At the foot of a glass gel column, this part brings in elution buffer and takes coolant from the surrounding tank. Heights are from its joint with a removable base, 114.3 mm across.

- Glass: 32 mm outside, 28 mm bore, foot at 2 mm, bonded.
- Rubber gasket: 68 mm outside, 37 mm bore, 5 mm thick, held here with its underside at the joint. Elution buffer, 1 ml/min, must reach it all round.
- O-ring in the base, from 75 to 81.8 mm diameter.
- Four 1/4-20 screws on a 92 mm circle, 25 mm under the knob: the lowest 8 mm threaded, a 4.8 mm waist above. They must stay with this part when undone.
- Two 1/4-28 Luer ports on top, studs 5 mm long on 3.5 mm rubber sleeves: elution at 35 mm radius, −135°; coolant, 100 ml/min, at 44 mm, −45°.
- Closing force up to 750 N. Buffer to 50 °C, bleach. 300 yearly.

I turn this from acrylic bar, then drill and tap it. The underside has a 73 mm pocket, 5 mm deep, round a 38 mm boss. The gasket stretches onto the boss and stays there, and the gap outside it is a ring channel for elution buffer, fed by a 2 mm hole from its port.

The glass stands on a ledge at 2 mm, centred by a 32.2 mm land 3 mm high. Above that the socket is 33 mm, since elastic adhesive must take up acrylic's greater growth.

The part is 18 mm thick. The screws' holes are tapped only in the top 8 mm; below, 10 mm of 7 mm clearance holds the screw's 8 mm thread once it has left the base, so it cannot drop out. Coolant enters through a 3 mm cross hole in the rim, 6.5 mm up, where it runs at 0.24 m/s. The ports are flat-bottomed, 8 mm deep, so each stud squeezes its sleeve by 0.5 mm.

CAD program (CadQuery, mm):

```python
"""Elution cap."""

from math import cos, radians, sin
import cadquery as cq

EDGE = 0.5
BOND = 1  # play for elastic adhesive, which lets acrylic swell and warm round glass
LAND_H = 3  # at the floor of the bonded socket, a close land centres the glass
GLASS_D, GLASS_BORE = 32, 28
GLASS_Z = 2
LAND_D = 32.2
BASE_D = 114.3
CAP_T, CAP_RIM_T, CAP_STEP_D, CAP_CHAMFER = 18, 10, 108, 2
POCKET_D, POCKET_H, BOSS_D = 73, 5, 38
SCREW_R, SCREWS = 46, 4
FEED_R, FEED_ANGLE, INTAKE_R, INTAKE_ANGLE = 35, -135, 44, -45
FEED_D, INTAKE_D, INTAKE_Z = 2, 3, 6.5
SCREW_D = 6.35
SCREW_ROOM = 7
PORT_D = 6.35
PORT_DEPTH = 8
PORT_DRILL = 5.5
PORT_TAP = 6.5


def polar(r, angle):
    return r * cos(radians(angle)), r * sin(radians(angle))


SCREW_PLACES = [polar(SCREW_R, 360 / SCREWS * k) for k in range(SCREWS)]
FEED_PORT, INTAKE_PORT = polar(FEED_R, FEED_ANGLE), polar(INTAKE_R, INTAKE_ANGLE)


def turned(*profile):
    """A body of revolution from (radius, height) corners."""
    return cq.Workplane("XZ").polyline(profile).close().revolve(360, (0, 0, 0), (0, 1, 0))


rim, step, bore = BASE_D / 2, CAP_STEP_D / 2, (GLASS_D + BOND) / 2
part = turned((POCKET_D / 2, 0), (rim - EDGE, 0), (rim, EDGE), (rim, CAP_RIM_T - EDGE), (rim - EDGE, CAP_RIM_T), (step, CAP_RIM_T),
              (step, CAP_T - CAP_CHAMFER), (step - CAP_CHAMFER, CAP_T), (bore, CAP_T), (bore, GLASS_Z + LAND_H),
              (LAND_D / 2, GLASS_Z + LAND_H), (LAND_D / 2, GLASS_Z), (GLASS_BORE / 2, GLASS_Z), (GLASS_BORE / 2, 0),
              (BOSS_D / 2, 0), (BOSS_D / 2, POCKET_H), (POCKET_D / 2, POCKET_H))

# tapped above, so that the screws stay captive
part = part.cut(cq.Workplane("XY").pushPoints(SCREW_PLACES).circle(SCREW_D / 2).extrude(CAP_T))
part = part.cut(cq.Workplane("XY").pushPoints(SCREW_PLACES).circle(SCREW_ROOM / 2).extrude(CAP_RIM_T))

# flat-bottomed 1/4-28 ports, down from the top face
part = (
    part.copyWorkplane(cq.Workplane("XY", origin=(0, 0, CAP_T)))
    .pushPoints([FEED_PORT, INTAKE_PORT])
    .cboreHole(PORT_DRILL, PORT_D, PORT_TAP, depth=PORT_DEPTH)
)

# down to the ring channel round the gasket
part = part.cut(cq.Workplane("XY").moveTo(*FEED_PORT).circle(FEED_D / 2).extrude(CAP_T))

part = part.cut(
    cq.Workplane("XY", origin=(*INTAKE_PORT, INTAKE_Z - INTAKE_D)).circle(INTAKE_D / 2).extrude(CAP_T)
)

# tank buffer is drawn in at the rim
intake = cq.Plane(origin=(*INTAKE_PORT, INTAKE_Z), xDir=(0, 0, 1), normal=(*INTAKE_PORT, 0))
part = part.cut(cq.Workplane(intake).circle(INTAKE_D / 2).extrude(rim))

result = part
```
